- Job: seal and protect the supply cable where it enters a bed actuator, and pass the cord's pull to the housing.
- Housing: two plastic shells, 3 mm thick here, each with half of an 8.4 mm round hole. The part is laid into one half before the other closes. Datum: the wall's outer face.
- Cable: 5 mm round sheath, leaving square to the wall.
- Ferrule, crimped on the sheath: 6 mm outside, 6 mm long, with a 10.4 mm flange at its inner end. The flange must face the wall from inside.
- Load: 60 N pull on the cord, outward; the cable also flexes as the bed moves.
- Splash water, IP44; 5 to 40 °C.
- 20,000 a year.

It has to seal on the cable and in a split hole, so it is soft: TPE, injection moulded round a stepped core pin.

The neck is 8.8 mm in the 8.4 mm hole, so the closing shells squeeze it by 0.2 mm all round. The bore is 4.7 mm on the 5 mm sheath. A 12.4 mm flange lies outside the wall and a 10.8 mm head inside, 3.1 mm apart, and they trap the wall between them.

The ferrule sits in a 5.9 mm counterbore, 6 mm deep, with its flange on the head. A pull presses the head against the shells: 60 N over the ring between 8.4 and 10.4 mm is 2 MPa. The flange is wider than the hole, so the cord can't pull through even if the rubber gives.

Outside, a tapering tail reaches 13.5 mm from the wall to spread the cable's bending. It has a narrow waist near its end.

The model, in CadQuery:

```python
"""Grommet."""

import cadquery as cq

WALL = 3
GROMMET_NECK = 8.4
GROMMET_FLANGE_R = 6.2
GROMMET_LENGTH = 13.5
GROMMET_TOP, GROMMET_BORE = WALL + 1.8, 4.7
FERRULE_D = 6
FERRULE_LENGTH = 6
FERRULE_SEAT = FERRULE_D - 0.1


def revolved(*points):
    """A profile of (radius, height) points, revolved about Z."""
    return cq.Workplane("XZ").polyline(points).close().revolve(360, (0, 0), (0, 1))


bore, neck, end = GROMMET_BORE / 2, GROMMET_NECK / 2 + 0.2, -GROMMET_LENGTH
seat, floor = FERRULE_SEAT / 2, GROMMET_TOP - FERRULE_LENGTH
grommet = revolved((bore, end), (4.4, end), (4.4, end + 1.4), (3.7, end + 1.5), (3.7, end + 2.6), (4.3, end + 2.7), (4.9, -2.4),
                   (GROMMET_FLANGE_R, -2.3), (GROMMET_FLANGE_R, 0), (neck, 0), (neck, WALL + 0.1), (5.4, WALL + 0.1),
                   (5.4, GROMMET_TOP), (seat, GROMMET_TOP), (seat, floor), (bore, floor))

result = grommet
```
